- Keeps a strapped 1.7 kg battery from sliding on a quadcopter's top plate and off the screw heads there.
- Datum: a point on the plate's centre line; x runs aft. The plate's half width is at least 24 mm from x = -45 to 20, 29 mm at x = 44, and tapers from 23 mm at x = 53 to 21 mm at x = 154.
- Screw heads, 5.7 mm across and 1.65 mm high, at (36.5, ±24.5) and (87.5, 0).
- Plate windows to leave open, each side: (-25, 14.5) (-8, 4.5) (10, 14.5); (35, 4.5) (42, 15) (72, 11.5) (79, 4.5); (92.5, 4) (94, 10.5) (122, 10.5) (127, 4). On the centre line: (-39, ±12.5) (-17, 0); (23, ±12.5) (1, 0).
- Load: 81 N downwards in a hard climb, plus the straps.
- Sun, dust, dry air. 500 a year.

Grip and weather point to rubber, and EPDM stands sun and ozone well. The pad is flat on one side, so it can be pressed in a simple mould: the cavity forms ribs and windows, and a plain plate forms the back that is stuck down.

Thickness follows from the screw heads. At 2.5 mm the battery rides 0.85 mm above them, and even the groove floors, at 2 mm, are higher than the heads. An 11 mm notch at each side screw and a 9 mm hole at the middle one leave room round the 5.7 mm heads.

The top has ribs 1.2 mm wide and 0.5 mm high at a pitch of 2.4 mm. They run fore and aft, so they resist sideways slip best; lengthways the straps and friction hold. The outline runs from x = -44 to 137 inside the plate's edge, and the windows repeat the plate's, which saves weight.

The part in FreeCAD (millimetres):

```python
"""Battery pad."""

import math
import FreeCAD as App
import Part
from FreeCAD import Vector

PAD_T = 2.5
INSIDE_R = 1.2  # corner radius of the windows, as in the plate
REAR_POST = (36.5, 24.5)
CENTRE_POSTS = [(-85.5, 0), (87.5, 0)]
PAD_EDGE = [(-44, 18, 2), (-40, 23.5, 3), (40, 23.5, 2), (44, 27, 1), (53, 22.5, 10), (121, 20.5, 3), (137, 3, 3)]
PAD_NOTCH_D, PAD_HOLE_D, RIB_PITCH, RIB_W, RIB_H = 11, 9, 2.4, 1.2, 0.5
PAD_WINDOWS = [[(-25, 14.5), (-8, 4.5), (10, 14.5)], [(35, 4.5), (42, 15), (72, 11.5), (79, 4.5)], [(92.5, 4), (94, 10.5), (122, 10.5), (127, 4)]]
CROSS_WINDOWS = [[(-39, -12.5), (-17, 0), (-39, 12.5)], [(23, -12.5), (23, 12.5), (1, 0)]]  # on the centre line
TAIL_WINDOW = [(138, 4), (153, 4), (159, 11), (132, 11)]


def both(*spots):
    """Each spot on the left and on the right."""
    return [(x, side * y) for x, y in spots for side in (-1, 1)]


def outline(corners, radius=INSIDE_R):
    """A polygon with rounded corners: (x, y), or (x, y, radius)."""
    if sum(a[0] * b[1] - a[1] * b[0] for a, b in zip(corners, corners[1:] + corners[:1])) < 0:
        corners = corners[::-1]
    arcs = []
    for before, corner, after in zip(corners[-1:] + corners, corners, corners[1:] + corners[:1]):
        tip, r = Vector(*corner[:2]), corner[2] if corner[2:] else radius
        back, on = ((Vector(*other[:2]) - tip).normalize() for other in (before, after))
        half = back.getAngle(on) / 2
        arcs.append((tip + back * (r / math.tan(half)), tip + (back + on).normalize() * (r / math.sin(half) - r), tip + on * (r / math.tan(half))))
    edges = []
    for arc, following in zip(arcs, arcs[1:] + arcs[:1]):
        edges.append(Part.Arc(*arc).toShape())
        edges.append(Part.LineSegment(arc[2], following[0]).toShape())
    return Part.Face(Part.Wire(edges))


def flipped(corners):
    return [(x, -y, *rest) for x, y, *rest in reversed(corners)]


def whole(half):
    return outline(half + flipped(half))


def pairs(windows):
    return [outline(side) for window in windows for side in (window, flipped(window))]


def drill(spots, diameter):
    """Through holes along z, as cylinders."""
    return [Part.makeCylinder(diameter / 2, PAD_T, Vector(x, y, 0)) for x, y in spots]


pad = whole(PAD_EDGE).extrude(Vector(0, 0, PAD_T))

# grooves between the ribs
groove_w = RIB_PITCH - RIB_W
grooves = [
    Part.makeBox(400, groove_w, RIB_H, Vector(-200, (i - 8.5) * RIB_PITCH - groove_w / 2, PAD_T - RIB_H))
    for i in range(18)
]
pad = pad.cut(grooves)

windows = [*pairs([*PAD_WINDOWS, TAIL_WINDOW]), *map(outline, CROSS_WINDOWS)]
openings = [window.extrude(Vector(0, 0, PAD_T)) for window in windows]
openings += drill(both(REAR_POST), PAD_NOTCH_D) + drill(CENTRE_POSTS[1:], PAD_HOLE_D)
pad = pad.cut(openings)

result = pad.removeSplitter()
Part.show(result)
```
